Pressing a button locks a cutter's tool spindle while its clamping ring is turned. This part guides the button's pin through the housing wall. Depths are measured inwards from the housing's side face.

- Housing hole: 11 mm, opened to 12.7 mm for the first 1.5 mm. A flat plate covers the face.
- The turning spindle's surface is at depth 10.5.
- The steel pin has a 3.94 mm stem and an 8.92 mm collar, 1 mm thick. At rest the collar lies just under the face; it moves in by 3 mm.
- A return spring, 7 mm across, sits behind the collar and needs 7.3 mm at rest.
- A loose tube inside the housing, depths 6 to 8, hangs on this part by an 11.4 mm hole.
- 10 N m on the spindle puts 430 N across the stem at depth 11.7.
- No oiling. 400 a year.

A steel pin that slides without oil wants a different metal round it, so the bush is free-cutting brass, turned from bar. The outside comes first, then both guide bores from a collet.

The body is 10.97 mm across and 9.5 mm long, ending 1 mm short of the spindle. That is long enough to pass right through the loose tube and carry it. A 12.5 x 1.5 mm flange fills the step in the housing, flush under the cover plate.

A 9 mm bore guides the collar and houses the spring. It ends in a 1.2 mm floor with a 4 mm hole for the stem, which leaves the spring its 7.3 mm.

That floor is the loaded place. With the pin pressed in, the levers turn 430 N into about 650 N there: 650 / (4 × 1.2) = 135 MPa, which brass bar stands.

CAD program (CadQuery, mm):

```python
"""Lock bush. z = 0 is its inner end, at depth 9.5; z points outwards, and the flange's outer face at z = 9.5 is flush with the housing's side face."""

import cadquery as cq

LEAD = 0.3  # chamfer at the body's inner end and at the bore's mouth
SLIP = 0.03  # taken off a shaft for a slip fit
LOCK_STEM_D = 4
BUSH_D, BUSH_L, BUSH_BORE, BUSH_FLOOR, BUSH_FLANGE = 11, 9.5, 9, 1.2, (12.5, 1.5)

# Outer and inner lines of (radius, z), both rising
body_r = (BUSH_D - SLIP) / 2
flange_r = BUSH_FLANGE[0] / 2
flange_z = BUSH_L - BUSH_FLANGE[1]
BUSH_OUT = [
    (body_r - LEAD, 0),
    (body_r, LEAD),
    (body_r, flange_z),
    (flange_r, flange_z),
    (flange_r, BUSH_L),
]
BUSH_IN = [
    (LOCK_STEM_D / 2, 0),
    (LOCK_STEM_D / 2, BUSH_FLOOR),
    (BUSH_BORE / 2, BUSH_FLOOR),
    (BUSH_BORE / 2, BUSH_L - LEAD),
    (BUSH_BORE / 2 + LEAD, BUSH_L),
]

result = (
    cq.Workplane("XZ")
    .polyline(BUSH_OUT + BUSH_IN[::-1])
    .close()
    .revolve(360, (0, 0, 0), (0, 1, 0))
)
```
